This is the turning outer piece of a laboratory bottle's screw cap. It presses a swivelling centre piece onto the rim. Heights run upward from the top of that piece's flange.

- Neck: 38-430, 37.2 mm across. Cap thread 37.6 mm major, 4.23 mm pitch, round, 1.2 mm deep, one right-hand start. When tight, the rim is at -2.4 mm and the bottle's shoulder at -26.4 mm.
- Centre piece: 26 mm boss with four catches, 26.6 mm across at +4.4 mm, their steep undersides starting at +4.1 mm. Each yields 0.15 mm at 33 N. It enters from below and turns freely.
- Its 33.1 mm flange is flat to 27.5 mm diameter, then falls at 6°. It may bend 0.2 mm. Friction on a 32.2 mm circle must hold it still.
- Load: 3 N m by hand or side gripper, 410 N on the flange.
- Room: 48 mm across.
- Unloaded steam at 121 °C, ethanol, bleach.
- 200,000 a year.

The flange sets the underside of the top. Two rings hang there at the same height. The one at 27.5 mm bends the flange, and the one at 31.2 mm lands after about 0.2 mm and takes the rest of the 410 N. Both lie inside the 32.2 mm circle, so with like friction the centre piece stands still.

The hole narrows upward from 26.9 to 26.2 mm, which leads the catches in and leaves them 0.2 mm of hold a side. The skirt ends at -25.7 mm, 0.7 mm above the shoulder. A plain 39 mm mouth centres it on the neck.

Polypropylene bears the steam and the cleaners, and 200,000 a year pays for an injection mould with an unscrewing core. The thread therefore runs out at the ceiling, and twelve notches inside the skirt's edge keep the collar from turning with the core. Thirty ribs, 0.8 mm proud and drafted 0.5°, give hand or gripper a hold at any angle, within 43.1 mm.

The model, in CadQuery:

```python
"""Collar. Heights here run upward from the skirt's lower edge, 25.7 mm below the top of the centre piece's flange."""

from math import hypot, radians, tan
import cadquery as cq

DRAFT = 0.5
SLOPE = tan(radians(DRAFT))
INSIDE_R, CEILING_R = 0.4, 1.2  # inside corners, and that under the collar's loaded top
THREAD_D = 37.6
BAND_D, BAND_H = 43.1, 8.9
COVE_W, COVE_H, COVE_R = 0.9, 0.7, 1
GRIP_D, GRIP_H = 41.3, 29  # between the ribs, at the band; height of the top's outer edge
COLLAR_H = 29.5  # the top rises toward the hole
RIBS, RIB_R, RIB_PROUD, RIB_BLEND = 30, 1, 0.8, 0.3
HOLE_D, HOLE_EDGE_R, EDGE_R = 26.2, 0.6, 0.2
HOLE_Z = 28.8  # below this the hole widens at 6 degrees, as the lugs' lead-in
CEILING_Z = 27
THRUST_D, BACKING_D = 27.5, 31.2
THRUST_Z, RING_W, RING_ROOT_W = 25.7, 0.6, 0.8  # tight on a bottle, the skirt clears its shoulder by 0.7
MOUTH_D, MOUTH_H, MOUTH_CHAMFER, MOUTH_CONE_H = 39, 8, 0.6, 2  # plain lead-in for the neck
NOTCHES, NOTCH_W, NOTCH_H, NOTCH_D, NOTCH_R, NOTCH_DRAFT = 12, 2.5, 0.8, 41.4, 0.3, 3  # inside the skirt's edge


def radius_of(shape):
    center = shape.Center()
    return hypot(center.x, center.y)


grip_r, hole_r, bore_r, mouth_r = GRIP_D / 2, HOLE_D / 2, THREAD_D / 2, MOUTH_D / 2
ledge_r = BAND_D / 2 - BAND_H * SLOPE

# A notch, by which the mould's stripper ring holds the collar while the core unscrews
notch = (
    cq.Workplane("XY")
    .center(-NOTCH_W / 2, 0)
    .rect(NOTCH_W, NOTCH_W)
    .extrude(NOTCH_H, taper=NOTCH_DRAFT)
    .edges("not <Z")
    .fillet(NOTCH_R)
)

# Ribbed grip
grip = (
    cq.Sketch()
    .circle(grip_r)
    .parray(grip_r + RIB_PROUD - RIB_R, 90, 360, RIBS)
    .circle(RIB_R)
    .reset()
    .clean()
    .vertices()
    .filter(lambda vertex: radius_of(vertex) < grip_r + RIB_PROUD / 2)
    .fillet(RIB_BLEND)
    .reset()
)
collar = (
    cq.Workplane("XY", origin=(0, 0, BAND_H))
    .placeSketch(grip)
    .extrude(COLLAR_H - BAND_H, taper=DRAFT)
)

# Crowned top with a soft edge
crown = (
    cq.Workplane("XZ")
    .polyline([(hole_r, COLLAR_H), (ledge_r, GRIP_H), (ledge_r, COLLAR_H)])
    .close()
    .revolve(360, (0, 0, 0), (0, 1, 0))
)
collar = (
    collar.cut(crown)
    .edges()
    .filter(lambda edge: edge.Center().z > GRIP_H and radius_of(edge) > bore_r)
    .fillet(EDGE_R)
)

# Smooth band, with a cove at the foot of the ribs
band = (
    cq.Workplane("XZ")
    .moveTo(ledge_r - COVE_W, BAND_H + COVE_H)
    .lineTo(0, BAND_H + COVE_H)
    .lineTo(0, 0)
    .lineTo(BAND_D / 2, 0)
    .lineTo(ledge_r, BAND_H)
    .radiusArc((ledge_r - COVE_W, BAND_H + COVE_H), COVE_R)
    .close()
    .revolve(360, (0, 0, 0), (0, 1, 0))
)
collar = collar.union(band)

# Inside: mouth, 38-430 thread at its major diameter, ceiling with the backing and thrust rings, hole
roots = [((BACKING_D + RING_ROOT_W) / 2, CEILING_Z), ((BACKING_D - RING_ROOT_W) / 2, CEILING_Z),
         ((THRUST_D + RING_ROOT_W) / 2, CEILING_Z)]
backing, thrust = ([((d + RING_W) / 2, THRUST_Z), ((d - RING_W) / 2, THRUST_Z)] for d in (BACKING_D, THRUST_D))
room = (
    cq.Sketch()
    .polygon([
        (0, 0), (mouth_r + MOUTH_CHAMFER, 0), (mouth_r, MOUTH_CHAMFER), (mouth_r - MOUTH_H * SLOPE, MOUTH_H),
        (bore_r, MOUTH_H + MOUTH_CONE_H), (bore_r, CEILING_Z), roots[0], *backing, *roots[1:], *thrust,
        (hole_r, HOLE_Z), (hole_r, COLLAR_H), (0, COLLAR_H), (0, 0),
    ])
    .vertices(cq.selectors.BoxSelector(
        (hole_r, CEILING_Z - INSIDE_R, -1), (BACKING_D / 2 + RING_ROOT_W, CEILING_Z + INSIDE_R, 1)
    ))
    .fillet(INSIDE_R)
    .reset()
    .vertices(cq.selectors.NearestToPointSelector((bore_r, CEILING_Z, 0)))
    .fillet(CEILING_R)
    .reset()
)
collar = (
    collar.cut(cq.Workplane("XZ").placeSketch(room).revolve(360, (0, 0, 0), (0, 1, 0)))
    .edges("%CIRCLE")
    .edges(">Z")
    .fillet(HOLE_EDGE_R)
)

notches = (
    cq.Workplane("XY")
    .polarArray(NOTCH_D / 2, 180 / NOTCHES, 360, NOTCHES)
    .eachpoint(lambda location: notch.val().moved(location))
)
result = collar.cut(notches)
```
